- Upright wall behind a chiller's moulded front cover; 1,500 a year.
- Datum: centreline at floor level, seen from the front; (right, up), mm.
- Cover: M4 at (±120, 85) and (±120, 409), screwed from behind; its shrinkage varies.
- Electrical box behind: M4 at −15 and 95 across, 97.5 and 298.5 up. Hands reach its board, 160 × 100 at (40, 235), and earth bar at (54, 127) from the front.
- Cut-out, 38 × 34, M10 neck at (0, 127).
- Water pipes, 12 mm: (−84, 140), (−84, 114).
- Grommets, 22 mm: (−60, 70), (58, 362), (−84, 161.5).
- Sight-glass clip, 4.5 mm: (−84, 406).
- Tank deck: M4 at (±45, 333). Feet: M6 at ±100, 18 behind the face.
- Hood and side panel: M4, 25 behind the face, 63 and 401 up; right side also 372.
- Room: ±139 across, 33 to 423 up.

Everything at the front is fixed to this wall, from both faces and at its edges. A 1 mm stainless 304 tray does it: laser cut, with four flanges folded back 35 mm. The side flanges take rivet nuts for hood and panel, and the bottom flange passes the foot screws.

The cover's holes are slots, 4.5 × 6.5 mm, each pointing to the middle of the four. That allows 1 mm of shrinkage either way at each screw, and the cover stays centred.

One L-shaped window, 164 mm wide, opens the electrical box to the hand. It clears the board by 2 mm and reaches down to 108 mm beside the cut-out. The corner it leaves closed is the cut-out's seat, with a 10.5 mm hole. The window's corners have 2 mm radii.

Water pipes get 12.2 mm holes and are welded in. Box and deck screws run into pressed-in nuts, so those holes are 5.4 mm. Nine further 4.5 mm holes take push-in mounts for the cables.

The model, in FreeCAD:

```python
"""Front wall, laid flat: x is right and y is up from the floor, seen from the front; z points out of the face.

WALL_Y and the depths of side screws and feet count from the case's rear, 460 behind the face.
"""

import FreeCAD as App
import Part
from FreeCAD import Vector
import math

WIDTH = 280
HEIGHT = 424
CASE_Z = 33
SKIN = 1
HOOD_GAP = 1
SIDE_X, WALL_Y, FOLD = WIDTH / 2, 460, 35
PANEL_X, PANEL_TOP = SIDE_X - SKIN - HOOD_GAP, HEIGHT - SKIN - HOOD_GAP
M4_CLEAR = 4.5
M6_CLEAR = 6.6
M10_CLEAR = 10.5
CLINCH_4 = 5.4
RIVET_NUT = 6
SIDE_SCREWS = [(435, 401), (435, 63), (16, 63)]
PANEL_SCREWS = SIDE_SCREWS[1:] + [(435, 372), (16, 372)]  # the right side, seen from the front, is a panel of its own
FEET = [(-100, 442), (100, 442)]
COVER_SCREWS = [(u, v) for u in (-120, 120) for v in (85, 409)]
COVER_SLOT = 6.5  # the slots point to the screws' middle, so the cover stays centred however it shrinks
GLASS_U = -84
CLIP_Z = 406
OVERFLOW_Z, DRAIN_Z, LEVEL_HOSE_Z = 140, 114, 161
NOZZLES = [(GLASS_U, OVERFLOW_Z), (GLASS_U, DRAIN_Z)]
POWER = (40, 235)
POWER_BOARD = (160, 100)
CUTOUT = (0, 127)
CUTOUT_BODY = (38, 34, 30)
BOX_AT = (40, 198)
BOX_SCREWS = [(u, v) for u in (-55, 55) for v in (-100.5, 100.5)]
DECK_SCREWS = [(-45, 333), (45, 333)]
PIPE_D = 12
SLIP = 0.2
DECK_GROMMET = (100, 432)
GROMMET_HOLE = 22
SPARE_COIL, SPARE_COIL_R = (-96, 374), 24  # what is left over of the cut-out's capillary tube
SIGNAL_U, SIGNAL_Z = -60, 70
WALL_GROMMETS = [(SIGNAL_U, SIGNAL_Z), (58, 362), (GLASS_U, LEVEL_HOSE_Z + 0.5)]
WINDOW_LOW, WINDOW_TOP, WINDOW_STEP = 108, POWER[1] + POWER_BOARD[1] / 2 + 2, 3  # the window lays open all of the box but the cut-out's seat
WINDOW_LEFT, WINDOW_RIGHT = [POWER[0] + s * (POWER_BOARD[0] / 2 + 2) for s in (-1, 1)]
BACK_TIES = [(50, SIGNAL_Z), (-15, SIGNAL_Z), (58, 392), (-DECK_GROMMET[0], 240), (SPARE_COIL[0] + SPARE_COIL_R, SPARE_COIL[1])]
FRONT_TIES = [(SIGNAL_U, v) for v in (110, 210, 310)] + [(-15, 358)]
X, Y, Z = Vector(1, 0, 0), Vector(0, 1, 0), Vector(0, 0, 1)


def holes(d, places, axis=Z, reach=3):
    return [Part.makeCylinder(d / 2, 2 * reach, Vector(*place) - axis * reach, axis) for place in places]


def fold(edge, out, up, width, height, t):
    """A right-angle flange, inside radius t; edge is the middle of its outside corner."""
    along = out.cross(up)
    start = Vector(*edge) - along * (width / 2)

    def at(x, y):
        return start + out * x + up * y

    def bend(r):
        k = r * math.sqrt(0.5)
        return Part.Arc(at(-2 * t, 2 * t - r), at(-2 * t + k, 2 * t - k), at(-2 * t + r, 2 * t)).toShape()

    section = Part.Wire([
        bend(2 * t),
        Part.makeLine(at(0, 2 * t), at(0, height)),
        Part.makeLine(at(0, height), at(-t, height)),
        Part.makeLine(at(-t, height), at(-t, 2 * t)),
        bend(t),
        Part.makeLine(at(-2 * t, t), at(-2 * t, 0)),
    ])
    return Part.Face(section).extrude(along * width)


def end_tray(side_top, sole):
    """The wall's tray before its holes: outer face on z = 0, four flanges behind it."""
    flat_x, low, high = PANEL_X - 2 * SKIN, CASE_Z + 2 * SKIN, PANEL_TOP - 2 * SKIN
    tray = Part.makeBox(2 * flat_x, high - low, SKIN, Vector(-flat_x, low, -SKIN))
    flanges = [
        fold((0, PANEL_TOP, 0), Y, -Z, 2 * flat_x, FOLD, SKIN),
        fold((0, CASE_Z, 0), -Y, -Z, 2 * flat_x - 12, sole, SKIN),
    ]
    for s in (-1, 1):
        flanges.append(fold((s * PANEL_X, (low + side_top) / 2, 0), X * s, -Z, side_top - low, FOLD, SKIN))
    return tray.multiFuse(flanges).removeSplitter()


def slot(place, opposite, length, d):
    """A slot through the skin, pointing from place to opposite."""
    middle = Vector(place[0], place[1], -2 * SKIN)
    along = (Vector(opposite[0], opposite[1], -2 * SKIN) - middle).normalize()
    side = Z.cross(along) * (d / 2)
    tip = along * (length / 2)
    centre = along * ((length - d) / 2)
    a, b = middle + centre - side, middle + centre + side
    c, e = middle - centre + side, middle - centre - side
    outline = Part.Wire([
        Part.Arc(a, middle + tip, b).toShape(),
        Part.makeLine(b, c),
        Part.Arc(c, middle - tip, e).toShape(),
        Part.makeLine(e, a),
    ])
    return Part.Face(outline).extrude(Z * (3 * SKIN))


wall = end_tray(PANEL_TOP - 6, FOLD)
cuts = []
for s, screws in ((-1, SIDE_SCREWS), (1, SIDE_SCREWS[:1] + PANEL_SCREWS)):
    cuts += holes(RIVET_NUT, [(s * PANEL_X, z, y - WALL_Y) for y, z in screws if y > FOLD], X)
cuts += holes(M6_CLEAR, [(x, CASE_Z, y - WALL_Y) for x, y in FEET], Y)
for place, opposite in zip(COVER_SCREWS, COVER_SCREWS[::-1]):
    cuts.append(slot(place, opposite, COVER_SLOT, M4_CLEAR))
cuts += holes(M4_CLEAR, [(u, v, 0) for u, v in [(GLASS_U, CLIP_Z)] + BACK_TIES + FRONT_TIES])
cuts += holes(CLINCH_4, [(u, v, 0) for u, v in DECK_SCREWS])
cuts += holes(CLINCH_4, [(BOX_AT[0] + u, BOX_AT[1] + v, 0) for u, v in BOX_SCREWS])
cuts += holes(M10_CLEAR, [(CUTOUT[0], CUTOUT[1], 0)])

# into the mains box
step_u = CUTOUT[0] + CUTOUT_BODY[0] / 2 + WINDOW_STEP
step_v = CUTOUT[1] + CUTOUT_BODY[1] / 2 + WINDOW_STEP
corners = [
    (WINDOW_LEFT, step_v),
    (step_u, step_v),
    (step_u, WINDOW_LOW),
    (WINDOW_RIGHT, WINDOW_LOW),
    (WINDOW_RIGHT, WINDOW_TOP),
    (WINDOW_LEFT, WINDOW_TOP),
]
outline = Part.makePolygon([Vector(u, v, -2 * SKIN) for u, v in corners + corners[:1]])
window = Part.Face(outline).extrude(Z * (3 * SKIN))
window = window.makeFillet(2, [e for e in window.Edges if e.BoundBox.ZLength > SKIN])
cuts.append(window)

cuts += holes(PIPE_D + SLIP, [(u, v, 0) for u, v in NOZZLES])
cuts += holes(GROMMET_HOLE, [(u, v, 0) for u, v in WALL_GROMMETS])

result = wall.cut(cuts).removeSplitter()
Part.show(result)
```
